Outer end of a sprung robot wheel: two links hold this plate, and the plate holds the motor mount. 600 a year, indoors.

Datum: centre of the lower pivot axis; the upper one is 42 mm above.

- Link bushes fill 13.4 to 19.4 mm either side of centre at each pivot; link ends are 6 mm high. 3 mm pins end 10.5 mm from centre, and the plate locates them.
- Pin ears lie on faces 19.5 mm from centre, with M3 screws 8 and 15.5 mm from each pivot, towards the other.
- The upper link's yoke, 15 mm wide and 6 mm high, comes within 1.8 mm of its axis from inboard, and swings 20° and 9°.
- The mount lies on the outboard face, with M3 threads at (±10.5, 11.7). Its ledges, at −14.6, pass M2.5 screws upwards at ±16.
- A 16 mm round foot stands below −8.6, with a 14 mm collar up to −5.6.

A kerb blow presses 990 N on the plate's lower end, across its thickness.

Links, mount and steering foot all crowd this plate, so its outline comes from them. It is milled from 6 mm 6061-T6 in two set-ups, and the edge holes are made in a jig.

At the pivots it narrows to 26.6 mm, 0.1 mm clear of each bush, with reamed 3.02 mm holes for the pins. Between them it is 39 mm wide, to seat the ears.

Below, it splits into two legs that reach the ledges. The arch between them is 19 mm wide, so it passes the 16 mm foot, and its top lies 2 mm above the collar. The leg roots are the weak place, only 4.85 mm wide each on the slant from the arch's corner to the pivot notch's. The middle of a leg's lower edge lies 10.2 mm from that section: 990 × 10.2/(9.7 × 6²/6) = 174 MPa, against a yield of about 276.

The yoke would strike the inboard face, so a 2.8 mm deep relief, 17 mm wide, lets it swing. The two mount screws are countersunk from inboard, which keeps their heads flush. A 15 mm square window lies above them.

CAD program (CadQuery, mm):

```python
"""Carrier. x and y start at the centre of the lower pivot axis, y up; z runs outboard from the inboard face, which lies 3 mm inboard of that axis."""

import math
import cadquery as cq

AXLE_Z = 65
LINK_L = 32
LINK_GAP = 42
DROOP = 20
LINK_DZ = LINK_L * math.sin(math.radians(DROOP))
INNER_Z = 86
OUTER_Z = INNER_Z - LINK_DZ
PITCH = {2.5: 0.45, 3: 0.5, 4: 0.7}  # ISO metric coarse
CLEAR = {2.5: 2.9, 3: 3.4}
SINK = 2.24 * 3  # ISO 10642 M3
LEAD_IN = 0.3
SLIP = 0.02
UP = (0, 0, 1)


def cutter(at, along, d, depth, sink, tap=0, thread=0, blind=False):
    """The room that a hole takes, from its mouth at a point."""
    r, top = d / 2, (tap or d) / 2
    mouth = [(sink / 2, 0), (top, top - sink / 2)]
    threaded = [(top, -thread), (r, -thread)] if tap else []
    floor = [(r, -depth), (0, -depth - blind * r / math.tan(math.radians(59)))]
    hole = (
        cq.Workplane("XZ")
        .polyline([(0, 0), *mouth, *threaded, *floor])
        .close()
        .revolve(360, (0, 0), (0, 1))
    )
    place = cq.Location(cq.Plane(origin=at, normal=tuple(-c for c in along)))
    return hole.val().moved(place)


def tapped(at, along, size, thread):
    """A metric thread: blind with four pitches of drilled hole under it."""
    return cutter(at, along, round(size - PITCH[size], 2), thread + 4 * PITCH[size], size + 0.4, size, thread, blind=True)


def sunk(at, along, depth):
    return cutter(at, along, CLEAR[3], depth, SINK)


def reamed(at, along, d, depth, blind=False):
    return cutter(at, along, d, depth, round(d + 2 * LEAD_IN, 1), blind=blind)


def pair(x, y):
    return [(x, y), (-x, y)]


def both_sides(half):
    """An outline from its right half."""
    return half + [(-x, y) for x, y in reversed(half)]


PLATE_Z, PLATE_T = 50, 3  # the chassis's lower plate, not this one: height above the floor, and thickness
BEAM_Z = PLATE_Z + PLATE_T
BEAM_T = 7
BEAM_TOP = BEAM_Z + BEAM_T
PIN_D = 3
PIN_PILOT = 3
SIDE_PLAY = 0.1
FRAME_T, FRAME_HALF, NOTCH, INSIDE_R = 6, 19.5, 5, 2.2
PIVOT_BUSH = (4, 3.04, 6)  # outside, bore, length: flush outside, and against the neck inside
LINK_HALF = FRAME_HALF - SIDE_PLAY
NECK_HALF = LINK_HALF - PIVOT_BUSH[2] - SIDE_PLAY
YOKE_NOSE = (30.2, 7.5)
EAR_SCREWS = (8, 15.5)
EAR_THREAD = 6
EAR_LEVELS = [*EAR_SCREWS, *(LINK_GAP - x for x in EAR_SCREWS)]
FOOT_Z = BEAM_TOP + 0.5
FRAME_BORES = ([reamed((s * NECK_HALF, z, FRAME_T / 2), (-s, 0, 0), PIN_D + SLIP, PIN_PILOT, blind=True) for s in (1, -1) for z in (0, LINK_GAP)]
               + [tapped((s * FRAME_HALF, z, FRAME_T / 2), (-s, 0, 0), 3, EAR_THREAD) for s in (1, -1) for z in EAR_LEVELS])
CARRIER_FOOT, LEG_SCREW_Y = FOOT_Z - OUTER_Z, 16
ARCH_HALF, ARCH_TOP, ARCH_R, CARRIER_WINDOW, CARRIER_WINDOW_Z = 9.5, -3.5, 4, (15, 15), 28.5
RELIEF, RELIEF_DEPTH = (2 * YOKE_NOSE[1] + 2, 20), 2.8  # in the carrier's neck, for the upper link's yoke
MOUNT_SCREWS = pair(10.5, round(OUTER_Z + sum(EAR_SCREWS) / 2 - AXLE_Z, 1))  # height from the wheel's axis, midway between the ear screws; a key reaches them past the damper's 17 mm spring, which stands inboard of this plate
CARRIER_EDGE_BORES = FRAME_BORES + [tapped((s * LEG_SCREW_Y, CARRIER_FOOT, FRAME_T / 2), (0, 1, 0), 2.5, 5.8) for s in (1, -1)]
CARRIER_FACE_BORES = [sunk((x, y + AXLE_Z - OUTER_Z, 0), UP, FRAME_T) for x, y in MOUNT_SCREWS]


def drill(part, bores):
    """Cuts holes into the part."""
    for bore in bores:
        part = part.cut(cq.Workplane(obj=bore))
    return part


FRAME_WAIST = [(NECK_HALF, NOTCH), (FRAME_HALF, NOTCH), (FRAME_HALF, LINK_GAP - NOTCH), (NECK_HALF, LINK_GAP - NOTCH)]
LEG = [(ARCH_HALF, ARCH_TOP), (ARCH_HALF, CARRIER_FOOT), (FRAME_HALF, CARRIER_FOOT), (FRAME_HALF, -NOTCH), (NECK_HALF, -NOTCH)]


def is_arch_corner(edge):
    c = edge.Center()
    return abs(abs(c.x) - ARCH_HALF) < 0.01 and abs(c.y - ARCH_TOP) < 0.01


def is_neck_corner(edge):
    c = edge.Center()
    return abs(abs(c.x) - NECK_HALF) < 0.01 and c.y < LINK_GAP


window = (
    cq.Workplane("XY")
    .center(0, CARRIER_WINDOW_Z)
    .rect(*CARRIER_WINDOW)
    .extrude(FRAME_T)
    .edges("|Z")
    .fillet(4)
)

relief = (
    cq.Workplane("XY")
    .center(0, LINK_GAP + 3)
    .rect(*RELIEF)
    .extrude(RELIEF_DEPTH)
    .edges("|Z")
    .fillet(4.2)
)

carrier = (
    cq.Workplane("XY")
    .polyline(both_sides([*LEG, *FRAME_WAIST, (NECK_HALF, LINK_GAP + NOTCH)]))
    .close()
    .extrude(FRAME_T)
    .edges("|Z")
    .filter(is_arch_corner)
    .fillet(ARCH_R)
    .edges("|Z")
    .filter(is_neck_corner)
    .fillet(INSIDE_R)
    .cut(window)
    .cut(relief)
)

result = drill(carrier, CARRIER_FACE_BORES + CARRIER_EDGE_BORES)
```
